Design the fixed ring of a robot joint's gear unit. It is both the housing and the one-piece outer race of the output bearing. Heights are from the arm's mounting face.
- Arm: 110 H7 bore; twelve M4 screws on a 103 mm circle pass through.
- Below: a flange, top at 2, with a 95.996 mm spigot up to 3.2 that bears on a 93.5 x 1 mm O-ring. Four M3x6 screws, midway between the M4s from 45 degrees, reach 4 mm above the flange.
- Bearing: 44 crossed rollers, 5 x 4.8 mm, on an 88 mm circle at 8.3. The inner ring is 87 mm outside.
- Loading plug at 285 degrees, height 8.3: 6.996 mm shank; 8.6 mm head from radius 53.4 to 54.7. Its 3 mm upright pin, at radius 51, ends at 14.4.
- Lip seal: 86 x 96 x 6 mm, above the rollers.
- The link sweeps past at 21, and at 25 over the heads of the M4 screws.

Tilting moment 129 N m; 3,000 a year.

The ring must be a hard, exact race and still hold screw threads. So it is 100Cr6, turned from a forged blank and drilled. Only the track is induction hardened, and the track and locating diameters are then ground.

The track is a 90 degree V, with a 0.8 mm relief at its root for the grinding wheel. The bore is 89 mm, 1 mm clear of the inner ring. A 7 mm radial hole lets the rollers in, and its 9 mm counterbore stops the plug's head. It lies midway between two screws, where the wall is solid.

A 96 mm register centres the flange. The O-ring groove has its floor at 4.0, which leaves the 1 mm cord 0.8 mm, a squeeze of a fifth. The seal's seat starts at 13.8, so its front lies 0.2 mm below the ring's face at 20. The 4.3 mm screw holes leave 1.35 mm of wall on each side, to the rim and to the seal's seat.

The part in CadQuery (millimetres):

```python
"""Outer ring."""

from math import cos, radians, sin, sqrt, tan
import cadquery as cq

FLANGE_TOP = 2
HOUSING_TOP = 20
EDGE, LEAD_IN, SMALL_EDGE, BURR = 0.4, 0.3, 0.2, 0.1
SEAT_CORNER = 0.6  # radius at the foot of the seal's seat
DRILL_POINT = 140
HOUSING_D = 110
BOLTS, BOLT_CIRCLE, BOLT_HOLE = 12, 103, 4.3
SCREWS, SCREW_START = 4, 45  # the unit's own screws, each midway between two bolts
REAR_SCREW = 3
REAR_PITCH = 0.5
REAR_THREAD, REAR_DRILL = 5, 6.5
REGISTER_D, REGISTER_TOP, REGISTER_FLOOR = 96, 3.2, 3.5  # centres the flange's spigot; the floor stays clear of its top
ROLLER_CIRCLE = 88
ROLLER_Z = 8.3
ROLLER_D = 5
PRELOAD = 0.002  # the grooves are ground tight on the rollers; each pair of rings is gauged, and takes the roller class that gives this
VEE = (ROLLER_D - PRELOAD) / sqrt(2)  # from a roller's centre to the apex of its 90 degree groove
RELIEF_W, RELIEF_DEPTH = 0.8, 3.5
OUTER_BORE = ROLLER_CIRCLE + 1
PLUG_HOLE = 7
PLUG_SEAT = 53.4
PLUG_ANGLE = 285
PLUG_COUNTERBORE = 9
PIN_D = 3
PIN_AT = 51
PIN_SEAT, PIN_DRILL, PIN_DRILL_D = 13, 14, 2.8
SEAL_D = 96
SEAL_SEAT, SEAL_LEAD = 13.8, 0.7
REAR_GROOVE_BORE = 92.5
REAR_GROOVE_W = 1.6
REAR_SQUEEZED = 0.8
REAR_GROOVE_FLOOR = REGISTER_TOP + REAR_SQUEEZED


def polar(radius, angle):
    return radius * cos(radians(angle)), radius * sin(radians(angle))


def revolved(points):
    """A closed outline of (r, z), revolved about z."""
    return cq.Workplane("XZ").polyline(points).close().revolve(360, (0, 0, 0), (0, 1, 0))


def raceway(side, land, z=ROLLER_Z):
    """The V-groove and its root relief, from rear to front. side: 1 in the outer ring, -1 in the inner; land: the radius at which it opens."""
    r = ROLLER_CIRCLE / 2
    half = [(land, VEE - side * (land - r)), (r + side * (VEE - RELIEF_W / 2), RELIEF_W / 2), (r + side * RELIEF_DEPTH, RELIEF_W / 2)]
    return [(x, z - h) for x, h in half] + [(x, z + h) for x, h in half[::-1]]


def through_hole(d, depth, mouth):
    """From z = 0 down, chamfered at both ends."""
    return revolved([(0, 0), (d / 2 + mouth, 0), (d / 2, -mouth), (d / 2, mouth - depth), (d / 2 + mouth, -depth), (0, -depth)])


def blind_hole(d, depth, drill, drill_depth, mouth=SMALL_EDGE):
    """From z = 0 down: a thread or a pin's seat, then the drilled hole with its point."""
    point = drill / 2 / tan(radians(DRILL_POINT / 2))
    return revolved([(0, 0), (d / 2 + mouth, 0), (d / 2, -mouth), (d / 2, -depth), (drill / 2, -depth), (drill / 2, -drill_depth), (0, -drill_depth - point)])


r, bore, seat, register = HOUSING_D / 2, OUTER_BORE / 2, SEAL_D / 2, REGISTER_D / 2
bolt_hole = through_hole(BOLT_HOLE, HOUSING_TOP - FLANGE_TOP, BURR)
screw_hole = blind_hole(REAR_SCREW, REAR_THREAD, REAR_SCREW - REAR_PITCH, REAR_DRILL).rotate((0, 0, 0), (1, 0, 0), 180)
pin_hole = blind_hole(PIN_D, PIN_SEAT, PIN_DRILL_D, PIN_DRILL).rotate((0, 0, 0), (1, 0, 0), 180)

ring = revolved([
    (r - EDGE, FLANGE_TOP), (register + LEAD_IN, FLANGE_TOP), (register, FLANGE_TOP + LEAD_IN), (register, REGISTER_FLOOR),
    (bore + EDGE, REGISTER_FLOOR), (bore, REGISTER_FLOOR + EDGE), *raceway(1, bore), (bore, SEAL_SEAT), (seat, SEAL_SEAT),
    (seat, HOUSING_TOP - SEAL_LEAD), (seat + EDGE, HOUSING_TOP), (r - EDGE, HOUSING_TOP), (r, HOUSING_TOP - EDGE), (r, FLANGE_TOP + EDGE)])
ring = (
    ring.edges("%CIRCLE")
    .filter(lambda e: abs(e.radius() - seat) < 1e-3 and abs(e.Center().z - SEAL_SEAT) < 1e-3)
    .fillet(SEAT_CORNER)
)

# O-ring groove
ring = ring.cut(
    cq.Workplane("XY", origin=(0, 0, REGISTER_FLOOR))
    .circle(REAR_GROOVE_BORE / 2 + REAR_GROOVE_W)
    .circle(REAR_GROOVE_BORE / 2)
    .extrude(REAR_GROOVE_FLOOR - REGISTER_FLOOR)
)

ring = ring.cut(
    cq.Workplane("XY", origin=(0, 0, HOUSING_TOP))
    .polarArray(BOLT_CIRCLE / 2, 0, 360, BOLTS)
    .eachpoint(lambda loc: bolt_hole.val().moved(loc), True)
)
ring = ring.cut(
    cq.Workplane("XY", origin=(0, 0, FLANGE_TOP))
    .polarArray(BOLT_CIRCLE / 2, SCREW_START, 360, SCREWS)
    .eachpoint(lambda loc: screw_hole.val().moved(loc), True)
)
ring = ring.cut(pin_hole.translate((*polar(PIN_AT, PLUG_ANGLE), FLANGE_TOP)))

# loading hole
plug = cq.Workplane(cq.Plane(
    origin=(*polar(PLUG_SEAT, PLUG_ANGLE), ROLLER_Z), xDir=(0, 0, 1), normal=(*polar(1, PLUG_ANGLE), 0)))
ring = ring.cut(plug.circle(PLUG_COUNTERBORE / 2).extrude(r - PLUG_SEAT))
ring = ring.copyWorkplane(plug).cskHole(PLUG_HOLE, PLUG_HOLE + 2 * LEAD_IN, 90, depth=PLUG_SEAT - bore + 1)

result = ring
```
